Please design the end fitting that ties a spring balancer's pull rod to the crank of a robot's lower arm.

Take the crank pin's centre as datum.
- Bearing on the pin: 40 × 68 × 38 mm, sealed, centred on the rod's line. Its outer ring belongs to this part.
- Crank: a flat round face, 54 mm across, 19 mm to one side of the bearing's middle, against the inner ring. The crank's web round it is set back to 27 mm from the middle. It must not rub.
- Pin head: 50 mm in diameter, on the other side, clamping the inner ring.
- Rod: 40 mm in diameter, its shoulder 100 mm from the datum, with an M24 × 2 end 38 mm long, tightened to 400 N m.

The rod always pulls, between 11.4 and 26.1 kN, with every swing of the arm. Splashes and dust. We build 400 a year.

A steady pull that rises and falls with each cycle calls for a plain solid eye with no weld. I mill it from a C45 block, then bore, tap, tumble and paint it.

The head is 92 mm across, which leaves 12 mm round the 68 mm bearing. The two sides together offer about 1,040 mm², so 26.1 kN gives a mean of 25 MPa.

On the crank side the face is milled back to 18 mm from the middle, 1 mm clear of the crank's face. The neck stays at 24 mm and passes the crank's web with 3 mm to spare. On the other side the bearing rests on a shoulder with a 62 mm opening, so the pin's head passes with 6 mm all round. The outer ring slides in and is set with retaining compound, which keeps the eye from working off it toward the pin's head.

The neck narrows to 56 mm but keeps the full 48 mm thickness, and so gives the rod's 40 mm shoulder a complete seat. The thread is 42 mm deep, 4 mm more than the rod's end, so the shoulder seats before the thread runs out.

CAD program (CadQuery, mm):

```python
"""Rod eye."""

import math
import cadquery as cq

SLIP = 0.02  # on the bore, for the ring of a bearing that slides in
LEAD = 0.8  # lead-in of seats
DRILL_POINT = 140
CRANK_BEARING_OD, CRANK_BEARING_W = 68, 38

ROD_THREAD = (24, 2, 38)
EYE_REACH, EYE_RADIUS, EYE_NECK, EYE_THICK = 100, 46, 56, 48

ROD_EYE_OUTLINE = [(EYE_RADIUS, EYE_RADIUS), (-EYE_RADIUS, EYE_RADIUS), (-EYE_RADIUS, -16), (-EYE_NECK / 2, -EYE_REACH), (EYE_NECK / 2, -EYE_REACH), (EYE_RADIUS, -16)]
EYE_FACE = CRANK_BEARING_W / 2 - 1

eye = (
    cq.Workplane("XZ")
    .polyline(ROD_EYE_OUTLINE)
    .close()
    .extrude(EYE_THICK / 2, both=True)
    .edges("|Y").edges(">>Z[1]").fillet(30)
    .edges("|Y").edges(">Z").fillet(EYE_RADIUS - 1)
    .edges("|Y").edges("<Z").fillet(4)
)

# Room for the crank
crank_room = (
    cq.Workplane("XY")
    .box(120, EYE_THICK / 2 - EYE_FACE, EYE_RADIUS + 60, centered=(True, False, False))
    .translate((0, -EYE_THICK / 2, -EYE_RADIUS))
)

# Bearing seat, and room for the pin's head behind it
seat_radius = (CRANK_BEARING_OD + SLIP) / 2
head_radius = (CRANK_BEARING_OD - 6) / 2
bearing_seat = (
    cq.Workplane("XY")
    .polyline([
        (0, EYE_THICK / 2 + 1),
        (head_radius, EYE_THICK / 2 + 1),
        (head_radius, CRANK_BEARING_W / 2),
        (seat_radius, CRANK_BEARING_W / 2),
        (seat_radius, -EYE_FACE + LEAD),
        (seat_radius + LEAD, -EYE_FACE),
        (0, -EYE_FACE),
    ])
    .close()
    .revolve(360, (0, 0, 0), (0, 1, 0))
)

# Rod thread: plain at its major diameter, with the drill's point
d, pitch, length = ROD_THREAD
depth = length + 4
core, end = (d - pitch) / 2, depth + 2 * pitch
slope = math.tan(math.radians(90 - DRILL_POINT / 2))
rod_thread = (
    cq.Workplane("XZ", origin=(0, 0, -EYE_REACH))
    .polyline([(0, 0), (d / 2, 0), (d / 2, depth), (core, depth), (core, end), (0, end + core * slope)])
    .close()
    .revolve(360, (0, 0, 0), (0, 1, 0))
)

result = eye.cut(crank_room).cut(bearing_seat).cut(rod_thread)
```
